Job: join a ball nut to a drive plate, and form the upper side and core of the groove in which three rollers run. Heights are from the groove's lower face; mm.

- Drive plate: 26 bore from 0 downwards, M5 threads at radius 22.5 at 60°, 180° and 300°.
- Upper track ring: 60 × 85 × 4.75, running face at 30.2.
- Ball nut, above the ring: flange 57 across and 11 thick, six 5.5 holes at radius 22.5 every 60° from 0°. Its screw is 20 across.
- Rollers at 0°, 120° and 240°: 30 across, 15 wide, centres coming in to radius 32. Their lever plates come in to radius 21, no nearer than 14.7 to the roller's middle plane. Outside one plate of each pair, a washer 28 across on the roller's axle comes in to radius 18, no nearer than 24.7 to that plane.
- A rubber stop, 66 by 82, meets the top.

The nut moves it with 4 kN either way, and one roller may take all of that. It travels up and down, so keep it light. 120 a year.

It moves in every cycle and carries 4 kN, so I take 7075-T6: turned first, then milled.

A 26 mm spigot, 5 mm long, centres it in the drive plate. The 58 mm neck is 30.2 mm high, and above it a 60 mm seat takes the track ring as a press fit. An 85 by 8 mm flange backs the ring over its full width and meets the rubber stop. A recess 1 mm deep centres the nut.

The rollers reach in to 32 − 15 = 17 mm, so the neck cannot stay round. Three flats at 19 mm clear the lever plates by 2 mm. The axle washers come no nearer to the centre than √(18² + 24.7²) = 30.6 mm, so they clear the 58 mm round left between the flats by 1.6 mm. Pockets at 15.5 mm clear the rollers by 1.5 mm and leave 4.5 mm of wall round the 22 mm bore.

Three 5.5 mm holes pass between the flats, so long screws clamp nut, sleeve and drive plate together. Three M5 threads over the flats hold the nut to the sleeve.

The model, in CadQuery:

```python
"""Nut sleeve."""

import cadquery as cq

CLEARANCE = {2: 2.4, 3: 3.4, 4: 4.5, 5: 5.5, 6: 6.6, 8: 9, 10: 11}
LEAD_IN, RING_EDGE = 0.5, 0.3
SLIP = 0.04  # off a spigot or shaft that slides into an H7 bore
TIGHT = 0.04  # between a pressed ring, bush or cup and its seat
POCKET_R = 6.5
THUMB, FINGERS = 0, (120, 240)
UNITS = (THUMB, *FINGERS)
ROLLER_D = 30
TRACK_BORE, TRACK_D, TRACK_T, TRACK_GAP = 60, 85, 4.75, ROLLER_D + 0.2  # WS81112
NECK_D, NECK_FLAT, NECK_SPIGOT, NECK_BORE, NECK_FLANGE_T, NUT_RECESS = 58, 19, (26, 5), 22, 8, 1
NECK_RELIEF, NECK_RELIEF_W = 15.5, 29  # the rollers come nearest at mid-stroke
NUT_FLANGE = (57, 11)
NUT_CIRCLE = 22.5
NECK_H = TRACK_GAP + TRACK_T + NECK_FLANGE_T

spigot, pilot, flange = NECK_SPIGOT[0] / 2 - SLIP / 2, TRACK_BORE / 2 + TIGHT / 2, TRACK_GAP + TRACK_T
recess = NUT_FLANGE[0] / 2
seat = NECK_H - NUT_RECESS

part = (
    cq.Workplane("XZ")
    .polyline([
        (NECK_BORE / 2, -NECK_SPIGOT[1]),
        (spigot - LEAD_IN, -NECK_SPIGOT[1]),
        (spigot, -NECK_SPIGOT[1] + LEAD_IN),
        (spigot, 0),
        (NECK_D / 2, 0),
        (NECK_D / 2, TRACK_GAP),
        (pilot - LEAD_IN, TRACK_GAP),
        (pilot, TRACK_GAP + LEAD_IN),
        (pilot, flange),
        (TRACK_D / 2 - LEAD_IN, flange),
        (TRACK_D / 2, flange + LEAD_IN),
        (TRACK_D / 2, NECK_H - LEAD_IN),
        (TRACK_D / 2 - LEAD_IN, NECK_H),
        (recess + RING_EDGE, NECK_H),
        (recess, NECK_H - RING_EDGE),
        (recess, seat),
        (NECK_BORE / 2 + LEAD_IN, seat),
        (NECK_BORE / 2, seat - LEAD_IN),
    ])
    .close()
    .revolve(360, (0, 0, 0), (0, 1, 0))
)

flat = (
    cq.Workplane("XY")
    .box(NECK_D - NECK_FLAT, NECK_D, TRACK_GAP, centered=(False, True, False))
    .translate((NECK_FLAT, 0, 0))
)
relief = (
    cq.Workplane("XY")
    .box(NECK_D - NECK_RELIEF, NECK_RELIEF_W, TRACK_GAP, centered=(False, True, False))
    .edges("|Z")
    .fillet(POCKET_R)
    .translate((NECK_RELIEF, 0, 0))
)
for unit in UNITS:
    part = part.cut(flat.rotate((0, 0, 0), (0, 0, 1), unit))
    part = part.cut(relief.rotate((0, 0, 0), (0, 0, 1), unit))

long_screws = (
    cq.Workplane("XY")
    .polarArray(NUT_CIRCLE, 60, 360, 3)
    .circle(CLEARANCE[5] / 2)
    .extrude(seat)
)
short_screws = (
    cq.Workplane("XY", origin=(0, 0, TRACK_GAP))
    .polarArray(NUT_CIRCLE, 0, 360, 3)
    .circle(5 / 2)
    .extrude(seat - TRACK_GAP)
)

result = part.cut(long_screws).cut(short_screws)
```
